A palletizing robot lifts cartons, about 430 x 330 mm and up to 12 kg, by their tops. This part holds the suction cups and spreads the vacuum to them. Positions run along it from the robot's tool axis, front negative.

- Cups are 50 mm across, with M10 x 1 stems 6 mm long. Use as many as fit, since card leaks.
- An adapter plate sits on top, with four M6 screws on 46 x 132 mm, centred on the tool axis.
- A vacuum ejector sits on top at -138 mm, with a 12 mm port and four M4 screws on 46 x 94 mm.
- Vacuum reaches 0.8 bar. No screw may open a leak.
- Both ends are closed by screwed covers with gaskets, which add 17 mm at each end.
- It must stay within the carton's outline and be light: the whole gripper counts against the payload.
- 300 a year.

Vacuum has to reach every cup, so the bar is hollow and its inside is the manifold. The section is the same all along. At 396 mm each, 300 bars need about 120 m a year, enough for one die, while milling would cut away most of a solid block. The alloy is 6063-T6.

The profile is 144 x 58 mm. Twenty-three cups stand in rows of eight, seven and eight. In a row they are 52 mm apart; the rows are only 46 mm apart, because the middle one is shifted by half a pitch, which keeps cups in neighbouring rows 2.8 mm clear.

The floor is 6 mm thick, the length of a cup's thread. Two ribs, 12 mm wide and 23 mm either side of the middle, reach 19 mm below the top face. They take all M6 and M4 screws in blind holes, so none opens the chamber. Thicker corners take four M5 cover screws at each end.

The bar reaches from -219 to 177 mm, which leaves the ejector its place in front of the adapter.

The carton's outline sets this length: with both covers the bar is 430 mm long, as long as the carton. A bar flush with the outer cups, at 414 mm, would come to 448 mm with its covers, 18 mm too much. So the outer cups reach 9 mm past the bar's ends, below the covers, and their threads clear the cover screws' holes by more than 2.5 mm.

CAD program (build123d, mm):

```python
"""Gripper bar."""

from types import SimpleNamespace as Sizes
from build123d import *

PITCH = {3: 0.5, 4: 0.7, 5: 0.8, 6: 1, 8: 1.25, 10: 1.5, 12: 1.75, 16: 2}
RIB = Sizes(x=23, w=12, depth=19)  # two ribs in the bar take the screws from above, so that none opens the chamber
ADAPTER = Sizes(w=110, l=158, t=14, corner=8, pilot=4, screws=(2 * RIB.x, 132), thread=12.5)
BAR = Sizes(w=144, h=58, top=128, bottom=130, shoulder=8, flank=26, wall=6, side=3.5, corner=3, chamber_corner=2, front=-219, rear=177, port_x=56, port_z=(-11, -47))  # with a cover at each end it is as long as the carton
CUP = Sizes(d=50, h=48, pitch=52, row=46, per_row=8, thread=10, lead=1)
EJECTOR = Sizes(w=60, l=112, h=25, cover=5, y=-138, screws=(2 * RIB.x, 94), thread=11.5, port=12, seal=(15, 2), groove=(2.7, 1.6))


def corners_of(w, l, x=0, y=0):
    return [(x + i * w / 2, y + j * l / 2) for i in (-1, 1) for j in (-1, 1)]


def half_section(*corners):
    """Half a round piece's section from (diameter, z) corners; a third number chamfers that corner."""
    points = []
    for before, corner, after in zip(corners[-1:] + corners[:-1], corners, corners[1:] + corners[:1]):
        here = Vector(corner[0] / 2, corner[1])
        if len(corner) == 2:
            points.append(here)
        else:
            points += [here + (Vector(other[0] / 2, other[1]) - here).normalized() * corner[2] for other in (before, after)]
    with BuildSketch(Plane.XZ) as section:
        with BuildLine():
            Polyline(*points, close=True)
        make_face()
    return section.sketch


def turned(section):
    with BuildPart() as piece:
        revolve(section, Axis.Z)
    return piece.part


def bores(plane, points, d, depth=None, both=False):
    """Round holes from a plane, against its normal: through, or to a depth."""
    with BuildSketch(plane) as holes:
        with Locations(*[p[:2] for p in points]):
            Circle(d / 2)
    extrude(holes.sketch, -(depth or 60), both=both, mode=Mode.SUBTRACT)


def blind_section(d, depth, core=None, core_depth=None):
    """A blind hole down from z = 0 with the drill's point; tapped, it has the core hole under its thread."""
    core, core_depth = core or d, core_depth or depth
    step = [(d, -depth), (core, -depth)] if core < d else []
    return half_section((0, 0), (d, 0), *step, (core, -core_depth), (0, -core_depth - 0.3 * core))


def tapped_section(m, depth):
    return blind_section(m, depth, round(m - PITCH[m], 1), depth + 3 * PITCH[m])


def sink(section, places):
    """Cuts a hole of that section at each place."""
    hole = turned(section)
    add([place * hole for place in places], mode=Mode.SUBTRACT)


BAR_PORTS = [(side * BAR.port_x, z) for side in (-1, 1) for z in BAR.port_z]
BAR_MIDDLE, BAR_LENGTH, BAR_THREAD = (BAR.front + BAR.rear) / 2, BAR.rear - BAR.front, 14
CUP_PLACES = [(row * CUP.row, BAR_MIDDLE + (k - (count - 1) / 2) * CUP.pitch) for row, count in ((-1, CUP.per_row), (0, CUP.per_row - 1), (1, CUP.per_row)) for k in range(count)]
EJECTOR_HOLES = corners_of(*EJECTOR.screws, y=EJECTOR.y)


def both_sides(points):
    return points + [(-x, z) for x, z in points[::-1]]


def bar_corners(grow=0):
    b = BAR
    return both_sides([(b.bottom / 2 + grow, -b.h - grow), (b.w / 2 + grow, -b.flank), (b.w / 2 + grow, -b.shoulder), (b.top / 2 + grow, grow)])


def chamber_corners():
    """The vacuum chamber, which steps round the ribs and the four corners that take the covers' screws."""
    b, boss = BAR, 5.5
    (upper, lower), x, flank = b.port_z, b.port_x - boss, b.w / 2 - b.side - 1
    rib = [(RIB.x + side * RIB.w / 2, -z) for side, z in ((1, b.wall), (1, RIB.depth), (-1, RIB.depth), (-1, b.wall))]
    return both_sides([(x, b.wall - b.h), (x, lower + boss), (b.bottom / 2 - 1, lower + boss), (flank, -b.flank), (flank, upper - boss), (x, upper - boss), (x, -b.wall), *rib])


def rounded(corners, radius):
    with BuildSketch() as outline:
        Polygon(*corners, align=None)
        fillet(outline.vertices(), radius)
    return outline.sketch


def bar_outline(grow=0):
    return rounded(bar_corners(grow), BAR.corner)


with BuildPart() as piece:
    with BuildSketch(Plane.XZ.offset(-BAR.rear)):
        add(bar_outline())
        add(rounded(chamber_corners(), BAR.chamber_corner), mode=Mode.SUBTRACT)
    extrude(amount=BAR_LENGTH, dir=(0, -1, 0))
    bores(Plane.XY.offset(BAR.wall + 1 - BAR.h), CUP_PLACES, CUP.thread, BAR.wall + 1)
    bores(Plane.XY, [(0, EJECTOR.y)], EJECTOR.port, BAR.wall + 1)
    sink(tapped_section(6, ADAPTER.thread), [Pos(*p) for p in corners_of(*ADAPTER.screws)])
    sink(tapped_section(4, EJECTOR.thread), [Pos(*p) for p in EJECTOR_HOLES])
    sink(tapped_section(5, BAR_THREAD), [Pos(x, y, z) * Rot(turn, 0, 0) for x, z in BAR_PORTS for y, turn in ((BAR.front, 90), (BAR.rear, -90))])

result = piece.part
```
